A robot's upper arm is a cast trough, open on one side, with a joint drive at its shoulder end. This part closes the trough against dust and splashes. Hands push on it, but it carries no arm load. 1,000 a year.

Datum: shoulder axis in the rim's plane; x toward the elbow, y across, z into the arm.
- Rim outline: 82 mm round at x = 0, 73 mm round at x = 260, joined by tangents. It is flat to x = 208, then curves into the arm on a 165 mm radius.
- Foam on the rim, 1.2 mm thick, must be pressed to 0.8.
- Plugs stand out to z = −13.9 between x = −27 and 28.
- Rim pockets at x = 6, 130 and 256 on both sides: 2.5 mm in from the outline, 19 wide, 14.5 deep, with an undercut 0.7 deep from 11 mm down.
- Slot 20.2 × 2.5 in the trough's inner deck at x = 100, y = −13, from z = 1.5 to 5.5.
- A technician must get it off undamaged.

The cover must clear the plugs, hold the foam squeezed and come off again. ABS takes the knocks and the bending of snaps, and moulding puts the snaps and colour in one piece.

The wall is 2.5 mm. The back slopes, because only the shoulder end needs height. Its inside passes the plug at x = 28 with 3.9 mm, because hands push on it. With 100 N on one spot, the 64 mm wide back gives 0.079 × 100 × 64² / (2300 × 2.5³) = 0.9 mm if its edges are held stiffly, and 2.1 mm if they can tilt. If the foam gives another 0.5 mm, 3.9 − 2.1 − 0.5 = 1.3 mm is left. With a `crown` of 19 and 12 mm, not 23 and 14, the back would pass the plug with only 0.5 mm, and a hand would press it on the plug's latch, which can open it. The elbow end needs its 14 mm for the wall's sake: just above the rim at the elbow's tip the wall thins to 1.7 mm, and at 12 mm it would thin to 1 mm.

The sides lean about 11° at the shoulder axis and 27° at the elbow axis, where the cover is lower. This also frees the mould. They end in a 6 mm edge radius.

Six tabs, 1.5 mm thick, enter the pockets and hook in 0.6 mm. Bending over the rim strains them by 1.5 × 1.5 × 0.6 / 11.8² = 1%, which ABS bears repeatedly. The catches are square, so pushing and pulling don't open them; a thin blade in the seam does. They are undercuts, and the mould needs side actions for them. The tabs' roots end inside the wall, 6 mm below the back; 3 mm higher, the two at x = 256 would stand about 0.5 mm out of the leaning skin.

The pockets are wider than the tabs, so a key 20 mm long in the slot stops the cover sliding along the arm.

The part in build123d (millimetres):

```python
"""Upper arm cover."""

import math
from dataclasses import dataclass
from functools import cache
from build123d import *

def sin(angle):
    return math.sin(math.radians(angle))


def cos(angle):
    return math.cos(math.radians(angle))


def tan(angle):
    return math.tan(math.radians(angle))


def polar(radius, angle):
    return radius * cos(angle), radius * sin(angle)


def frame(origin, x, z):
    return Location(Plane(origin, x_dir=x, z_dir=z))


SHOULDER_HEIGHT, SHOULDER_OFFSET = 162.5, 86
UPPER_LENGTH = 260
FORE_LENGTH = 240
UPPER_SEAM_X, FORE_SEAM_X = 84, -44  # where the long covers meet their links
HEAD = {2: 3.8, 2.5: 4.5, 3: 5.5, 4: 7, 5: 8.5}


@dataclass(frozen=True)
class Series:
    """Latching power connectors, to their catalogue's sizes."""
    name: str
    pitch: float
    rows: int
    amps: float  # a contact
    depth: float  # of the socket
    height: float
    flanks: tuple  # how much wider than their outer contacts socket and plug are
    entry: float  # how far the plug goes in
    grip: float  # how far it then stands out


@dataclass(frozen=True)
class Coupling:
    """A socket and its plug. x runs from the socket's mouth along the leads; z = 0 is the side that lies on the board."""
    name: str
    series: Series
    columns: int

    @property
    def widths(self):
        return [(self.columns - 1) * self.series.pitch + flank for flank in self.series.flanks]


MICRO_FIT = Series("Micro-Fit+", pitch=3, rows=2, amps=13, depth=9.9, height=7.4, flanks=(6.65, 3.85), entry=7, grip=7.7)
PICO_LOCK = Series("Pico-Lock", pitch=2, rows=1, amps=6.5, depth=7.6, height=2, flanks=(5.95, 5.95), entry=4.5, grip=1.4)


@dataclass(frozen=True)
class Kit:
    """What modules share behind the motor: tube, bearings, brake, encoders and drive board."""
    name: str
    tube_d: float  # as ground
    tube_end_d: float  # behind its shoulder for the output encoder
    tube_stock: tuple  # diameter and wall
    tube_seal: tuple  # diameter and width
    bush_d: float
    shaft_bore: float
    journal_d: float
    stub_d: float  # the shaft's ends
    shaft_end_d: float  # behind its shoulder for the motor encoder
    bearing: str
    bearing_d: float
    wheel_hub_d: float
    wheel_d: float
    pin_r: float  # the brake pin, from the axis
    brake_angles: tuple  # where the pin stands, and the way from it to its plug
    lead_r: float  # the motor's leads
    pillar_r: float
    pillar_angles: tuple
    board_d: float
    plate_d: float
    inner_ring_d: float  # the output encoder
    outer_ring_d: float  # the motor encoder
    plug: Coupling
    sockets: tuple  # x, y and heading of the mouths of the outward and the inward socket
    grips: tuple  # x, y and heading of the harness's grips
    notch: tuple  # in a grip: width and height
    wire_d: float
    lead_d: float
    sleeve_d: float  # round a motor lead

    @property
    def tube_bore(self):
        return self.tube_stock[0] - 2 * self.tube_stock[1]

    @property
    def boss_d(self):
        """Round a motor bearing, inside the stator's end turns."""
        return self.bearing_d + 3

    @property
    def wheel_bore(self):
        return self.stub_d + 2 * SLIP_GAP


@dataclass(frozen=True)
class Module:
    """A hollow-shaft joint module. z runs from the output face to the rear."""
    name: str
    kit: Kit
    d: float
    length: float
    ratio: int
    lip: float  # the link's lip lies between here and the fixed face
    face: float
    race: float  # front of the output bearing's inner ring
    gear: float  # front of the gear housing
    spline: float  # front of the circular spline
    shell: float  # front of the motor shell
    flange_d: float
    hub_d: float
    out_pcd: float
    out_screw: float
    out_count: int
    out_length: float
    plate: float  # the next link's thickness under the output screws
    dowel_d: float
    flex_d: float
    flex_pcd: float
    flex_screw: float
    flex_count: int
    flex_length: float
    boss: float  # the flexspline's boss
    pilot_d: float  # of the stacked rings, and the stator's outside
    ring_pcd: float
    ring_screw: float
    ring_count: int
    lengths: tuple  # of the screws that tie it, that mount it and that keep its flange; of the output's dowel and of the mounting dowels
    yoke_d: float
    rotor_d: float
    overhang: tuple  # how far iron and magnets reach past the front and the rear of the rotor's seat
    teeth: int
    poles: int
    end_turns: float
    rated: float
    peak: float
    speed: float
    watts: int
    slip_ring: tuple  # the tolerance ring's waves and strip
    grams: tuple  # outer ring, inner ring, seal, circular spline, flexspline, wave generator, stator, magnets

    @property
    def slip(self):
        """The torque in N m at which the brake wheel slips on the motor shaft."""
        (waves, strip), d = self.slip_ring, self.kit.stub_d
        stiffness = 4.8 * SLIP_MODULUS * (SLIP_Z[1] - SLIP_Z[0]) * (strip * waves / math.pi / d) ** 3
        return waves * stiffness * SLIP_SQUEEZE * SLIP_FRICTION * d / 2000

    @property
    def back(self):
        """The rear face of the carrier."""
        return self.length - REAR_STACK

    @property
    def carrier(self):
        return self.back - CARRIER

    @property
    def web(self):
        """The front of the motor shell."""
        return self.shell - GEAR_SPIGOT

    @property
    def cam(self):
        """The two faces of the wave generator."""
        return self.spline + GEAR_RECESS, self.web - 0.5

    @property
    def bearings(self):
        """The front faces of the motor's two bearings."""
        return self.web + WEB - BEARING_WIDTH, self.back - WAVE_SPRING - 1 - BEARING_WIDTH

    @property
    def rotor_seat(self):
        """Its two ends, on the motor shaft."""
        return self.web + WEB + 1, self.bearings[1] - 0.5

    @property
    def stack(self):
        """The two ends of the stator's iron, and of the magnets."""
        return self.rotor_seat[0] - self.overhang[0], self.rotor_seat[1] + self.overhang[1]

    @property
    def nested(self):
        """The bearings' bosses stand inside the ends of the rotor."""
        return any(self.overhang)

    @property
    def winding(self):
        """The floor of the room for the front end turns."""
        return self.stack[0] - self.end_turns - 0.5

    @property
    def ring_thread(self):
        return math.ceil(self.lip + self.lengths[1] - self.shell + 1)

    @property
    def recess_d(self):
        """The pilot in the output face."""
        return self.out_pcd - 2.5 * self.out_screw - 0.5

    @property
    def ring_holes(self):
        """All go through the stacked rings into the motor shell."""
        return circle_of(self.ring_pcd, self.ring_count, 180 / self.ring_count)

    @property
    def tie_holes(self):
        """Every third screw ties the module together; the others mount it too."""
        return self.ring_holes[::3]

    @property
    def mounting_holes(self):
        return [hole for hole in self.ring_holes if hole not in self.tie_holes]

    @property
    def mounting_dowels(self):
        """Two that are not opposite, so that the module fits its link one way only."""
        return [polar(self.ring_pcd / 2, k * 360 / self.ring_count) for k in (0, (self.ring_count - 1) // 2)]

    @property
    def mounting_slot(self):
        """On the second dowel, with x toward the first."""
        first, second = (Vector(dowel) for dowel in self.mounting_dowels)
        return frame(second, first - second, (0, 0, 1))

    @property
    def out_holes(self):
        return circle_of(self.out_pcd, self.out_count, 180 / self.out_count)

    @property
    def keeper_holes(self):
        return circle_of(self.out_pcd, 2)

    @property
    def dowel(self):
        return polar(self.out_pcd / 2, 360 / self.out_count)

    @property
    def flex_holes(self):
        return circle_of(self.flex_pcd, self.flex_count)

    @property
    def carrier_holes(self):
        return circle_of(self.ring_pcd, 3)


def circle_of(pcd, count, start=0):
    return [polar(pcd / 2, start + k * 360 / count) for k in range(count)]


MAIN = Kit("Main", tube_d=11, tube_end_d=10.5, tube_stock=(11.112, 1), tube_seal=(17, 4), bush_d=12.8, shaft_bore=12, journal_d=17, stub_d=16, shaft_end_d=15,
           bearing="6803", bearing_d=26, wheel_hub_d=21, wheel_d=40.4, pin_r=20, brake_angles=(55, 340), lead_r=22.2, pillar_r=26, pillar_angles=(90, 225, 330),
           board_d=59, plate_d=59, inner_ring_d=19, outer_ring_d=27, plug=Coupling("Main", MICRO_FIT, 4), sockets=((20.2, 0, 0), (-18.5, -0.7, 90)),
           grips=((0, 9.1, 90),), notch=(7.4, 3.4), wire_d=1.75, lead_d=1.3, sleeve_d=2.2)
WRIST = Kit("Wrist", tube_d=7.85, tube_end_d=7.35, tube_stock=(7.938, 0.9), tube_seal=(12.7, 3.2), bush_d=9.7, shaft_bore=8.7, journal_d=12, stub_d=11.5, shaft_end_d=10.7,
            bearing="6801", bearing_d=21, wheel_hub_d=16, wheel_d=33.4, pin_r=16.5, brake_angles=(90, 290), lead_r=18.4, pillar_r=19, pillar_angles=(50, 130, 230, 310),
            board_d=46, plate_d=44, inner_ring_d=15, outer_ring_d=20, plug=Coupling("Wrist", PICO_LOCK, 8), sockets=((14.1, 0, 0), (-12.3, 0, 0)),
            grips=((19, 0, 0), (-7.3, 0, 0)), notch=(13.4, 1.5), wire_d=1.3, lead_d=0.8, sleeve_d=1.6)
LARGE = Module("Large", MAIN, d=70, length=91, ratio=100, lip=4, face=8, race=10.5, gear=20, spline=37, shell=49,
               flange_d=52, hub_d=16, out_pcd=42, out_screw=4, out_count=8, out_length=25, plate=7, dowel_d=3,
               flex_d=51, flex_pcd=24, flex_screw=5, flex_count=8, flex_length=10, boss=3, pilot_d=58, ring_pcd=64, ring_screw=3, ring_count=12,
               lengths=(50, 55, 16, 18, 8), yoke_d=32, rotor_d=42.5, overhang=(3, 0.5), teeth=24, poles=22, end_turns=2,
               rated=60, peak=105, speed=180, watts=260, slip_ring=(8, 0.4), grams=(140, 115, 2, 120, 36, 85, 155, 72))
MEDIUM = Module("Medium", MAIN, d=60, length=88, ratio=80, lip=4, face=8, race=10.5, gear=20, spline=35.5, shell=46.5,
                flange_d=42, hub_d=14.5, out_pcd=33, out_screw=4, out_count=6, out_length=25, plate=7, dowel_d=3,
                flex_d=42, flex_pcd=21, flex_screw=4, flex_count=8, flex_length=10, boss=3, pilot_d=48, ring_pcd=54, ring_screw=3, ring_count=12,
                lengths=(45, 50, 16, 18, 8), yoke_d=26.5, rotor_d=35, overhang=(3, 0.5), teeth=24, poles=22, end_turns=2,
                rated=30, peak=56, speed=225, watts=160, slip_ring=(8, 0.35), grams=(115, 70, 1.5, 87, 26, 48, 100, 44))
SMALL = Module("Small", WRIST, d=50, length=73, ratio=80, lip=3, face=6, race=8.5, gear=15, spline=26, shell=36.5,
               flange_d=35, hub_d=11, out_pcd=27, out_screw=3, out_count=6, out_length=20, plate=6, dowel_d=2.5,
               flex_d=35, flex_pcd=16, flex_screw=3, flex_count=8, flex_length=6, boss=2, pilot_d=40, ring_pcd=45, ring_screw=2.5, ring_count=9,
               lengths=(35, 40, 12, 16, 6), yoke_d=20.5, rotor_d=25.5, overhang=(0, 0), teeth=12, poles=14, end_turns=2,
               rated=10, peak=25, speed=225, watts=55, slip_ring=(6, 0.32), grams=(57, 36, 1, 58, 16, 32, 50, 10))
GEAR_SPIGOT = 2
GEAR_RECESS = 2.2
WEB = 6.5
BEARING_WIDTH = 5
WAVE_SPRING = 1
CARRIER = 3
REAR_STACK = 16
WHEEL_HUB = (-2, 2)
SLIP_Z, SLIP_GAP, SLIP_SQUEEZE, SLIP_FRICTION, SLIP_MODULUS = (WHEEL_HUB[0], 0.5), 0.75, 0.14, 0.15, 193000  # the tolerance ring between shaft and brake wheel
SEAT_PLAY = 0.1
JOINT_GAP = 0.3


@dataclass(frozen=True)
class Joint:
    """A module between the link that houses it and the link on its output face."""
    name: str
    module: Module
    barrel_d: float
    band: float  # width
    band_wall: float
    sink: float  # from the output face to the band
    seat: Location  # the module in its housing
    face: Location  # the output face on the other link

    @property
    def seat_d(self):
        return self.barrel_d - 2 * self.band_wall

    @property
    def bore(self):
        """Of the barrel, milled behind the seat."""
        if self.module is SMALL:
            return max(SMALL.d + SEAT_PLAY, min(SMALL.d + 1, self.barrel_d - 2 * LEAST_WALL))
        return self.module.d + BORE_PLAY

    @property
    def nose_d(self):
        return self.module.d + 5

    @property
    def cup_d(self):
        return self.nose_d + 1 if self.sink > self.module.lip else self.module.d + 1

    @property
    def rim(self):
        return self.sink - JOINT_GAP

    @property
    def spot_d(self):
        """The machined face under the output screws."""
        return self.module.out_pcd + HEAD[self.module.out_screw] + 1.5

    @property
    def way_d(self):
        """The cables' way through the other link."""
        return self.module.recess_d - 7


BIG_D = 82
ELBOW_D = 73
LEAST_WALL = 3
BORE_PLAY = 2
SHOULDER_FACE_X = 4
ELBOW_FACE_X = 55
WIRE_ANGLE = 15
J2 = Joint("shoulder", LARGE, BIG_D, 15, 2, 12, frame((0, 0, UPPER_SEAM_X - SHOULDER_FACE_X), (1, 0, 0), (0, 0, -1)),
           frame((SHOULDER_FACE_X, -SHOULDER_OFFSET, SHOULDER_HEIGHT), (0, cos(WIRE_ANGLE), sin(WIRE_ANGLE)), (1, 0, 0)))
J3 = Joint("elbow", MEDIUM, ELBOW_D, 15, 2, 16, frame((FORE_LENGTH, 0, ELBOW_FACE_X - FORE_SEAM_X), (-1, 0, 0), (0, 0, -1)),
           frame((UPPER_LENGTH, 0, UPPER_SEAM_X - ELBOW_FACE_X), (-1, 0, 0), (0, 0, 1)))


@dataclass(frozen=True)
class Arm:
    """A long link: x runs to the elbow, z from the cover's seam into the barrels."""
    length: float
    first_d: float
    heights: tuple  # of the first barrel and the elbow barrel
    depth: float  # of the beam
    edge: float  # radius of the beam's edges
    blends: tuple  # into the two barrels
    inner_edge: float
    inner_blends: tuple
    crown: tuple  # the cover's height at the first barrel and at the elbow
    deck: tuple  # from and to: it closes the beam to a box
    snaps: tuple
    key: float  # the cover's stop along the link
    clips: tuple

    @property
    def taper(self):
        return math.degrees(math.asin((self.first_d - ELBOW_D) / 2 / self.length))

    def seam(self, x):
        return SEAM_RADIUS - math.sqrt(SEAM_RADIUS ** 2 - max(x - self.length + SEAM_START, 0) ** 2)

    @property
    def snap_places(self):
        """On the cover's outline and the seam, with y pointing inward."""
        return [Pos(x, -side * (self.first_d / 2 - x * tan(self.taper)), self.seam(x)) * Rot(0, 0, side * self.taper + 90 * (1 - side)) for x in self.snaps for side in (1, -1)]


UPPER = Arm(UPPER_LENGTH, BIG_D, (J2.seat.position.Z - J2.module.lip, J3.face.position.Z + J3.rim), depth=30, edge=10, blends=(18, 8),
            inner_edge=9, inner_blends=(14, 12), crown=(23, 14), deck=(42, 205), snaps=(6, 130, 256), key=100, clips=(75, 175))
SEAM_START, SEAM_RADIUS = 52, 165  # the seam curves in toward the elbow from this far before its axis
DECK_Z = 1.5
DECK = 4
COVER_WALL, COVER_LAND, COVER_LEAN, COVER_EDGE = 2.5, 1.5, 13, 6
GASKET_GAP = 0.8
TAB_WIDTH, TAB, TAB_LENGTH, BARB, BARB_Z = 9, 1.5, 14, 0.6, 11  # snaps with square catches, which a blade in the seam frees
KEY = (20, 1.2)
KEY_Y = -13


@cache
def above_seam(arm, first=0, elbow=0):
    """All that lies on the link's side of the seam, or of a face so much further out at each end."""
    with BuildPart() as space:
        with BuildSketch(Plane.XZ):
            with BuildLine():
                straight = Line((-50, -first), (arm.length - SEAM_START, -elbow))
                curve = JernArc(straight @ 1, straight % 1, SEAM_RADIUS + elbow, 38)
                Polyline(curve @ 1, ((curve @ 1).X, 120), (-50, 120), straight @ 0)
            make_face()
        extrude(amount=60, both=True)
    return space.part


@cache
def arm_outline(arm, inset):
    a, b, s, c = arm.first_d / 2 - inset, ELBOW_D / 2 - inset, sin(arm.taper), cos(arm.taper)
    with BuildSketch() as outline:
        with BuildLine():
            Line((a * s, a * c), (arm.length + b * s, b * c))
            ThreePointArc((arm.length + b * s, b * c), (arm.length + b, 0), (arm.length + b * s, -b * c))
            Line((arm.length + b * s, -b * c), (a * s, -a * c))
            ThreePointArc((a * s, -a * c), (-a, 0), (a * s, a * c))
        make_face()
    return outline.sketch


def cover_level(arm, inset, first, elbow):
    """One section of a long cover: its faces, and their rim."""
    with BuildPart(mode=Mode.PRIVATE) as slab:
        extrude(arm_outline(arm, inset), amount=60, both=True)
        add(above_seam(arm, first, elbow), mode=Mode.INTERSECT)
    faces = [face for face in slab.faces() if face.normal_at().Z < -0.5]
    return faces, Wire([edge for face in faces for edge in face.edges() if sum(edge in other.edges() for other in faces) == 1])


@cache
def cover_body(arm, wall=0):
    """Lofted from the seam up the leaning side and round the edge to the flat back. With wall: the room inside."""
    side = (sum(arm.crown) / 2 - COVER_LAND - COVER_EDGE * (1 - sin(COVER_LEAN))) * tan(COVER_LEAN) + COVER_EDGE * cos(COVER_LEAN)
    start = GASKET_GAP - bool(wall)
    rows = [(wall, start, start), (wall + 0.03, GASKET_GAP + COVER_LAND, GASKET_GAP + COVER_LAND)]
    for k in range(5):
        angle, radius = COVER_LEAN + (90 - COVER_LEAN) * k / 4, COVER_EDGE - wall
        rows.append((side - radius * cos(angle), *(height - COVER_EDGE + radius * sin(angle) for height in arm.crown)))
    faces, rims = zip(*[cover_level(arm, *row) for row in rows])
    return Solid(Shell([*faces[0], *Shell.make_loft(rims[:3], True).faces(), *Shell.make_loft(rims[2:]).faces(), *faces[-1]]))


@cache
def cover_tab():
    """A snap: y points inward from the cover's outline."""
    outside, inside, root = COVER_WALL + 0.1, COVER_WALL + 0.1 + TAB, -16
    with BuildPart() as tab:
        with BuildSketch(Plane.YZ):
            Polygon((outside - 0.5, 2), (outside, 2), (outside, BARB_Z), (COVER_WALL - BARB, BARB_Z), (COVER_WALL - BARB, BARB_Z + 0.6),
                    (outside + 0.3, TAB_LENGTH), (inside - 0.2, TAB_LENGTH), (inside + 0.15, root), (inside - 0.05, root), (outside - 0.5, -2), align=None)
        extrude(amount=TAB_WIDTH, both=True)
        with BuildSketch(Plane.XZ):
            with Locations((0, root)):
                Trapezoid(TAB_WIDTH + 0.4, TAB_LENGTH - root, 89, align=(Align.CENTER, Align.MIN))
        extrude(amount=10, both=True, mode=Mode.INTERSECT)
    return tab.part


@cache
def cover_tabs(arm):
    """They grow out of the cover's leaning side, below its rounded edge so that they stay inside the skin, and stand free from its rim on."""
    with BuildPart() as beside:
        with Locations(*arm.snap_places):
            Box(2 * TAB_WIDTH, 2 * (COVER_WALL + 0.1), 10)
        add(above_seam(arm, GASKET_GAP, GASKET_GAP), mode=Mode.INTERSECT)
    with BuildPart() as tabs:
        add([cover_tab().moved(place) for place in arm.snap_places])
        add(above_seam(arm, *(height - COVER_EDGE for height in arm.crown)), mode=Mode.INTERSECT)
        add(beside.part, mode=Mode.SUBTRACT)
    return tabs.part


@cache
def cover_key(arm):
    """It stands in the deck's slot, and keeps the cover from sliding along the link."""
    with BuildPart() as key:
        with BuildSketch(Plane.XY.offset(DECK_Z + DECK - 1)):
            with Locations((arm.key, KEY_Y)):
                SlotOverall(*KEY)
        extrude(amount=-25, taper=-0.5)
        add(above_seam(arm, *(height - 1 for height in arm.crown)), mode=Mode.INTERSECT)
    return key.part


@cache
def long_cover(arm):
    with BuildPart() as cover:
        add(cover_body(arm))
        add(cover_body(arm, COVER_WALL), mode=Mode.SUBTRACT)
        add([cover_tabs(arm), cover_key(arm)])
    return cover.part


result = long_cover(UPPER)
```
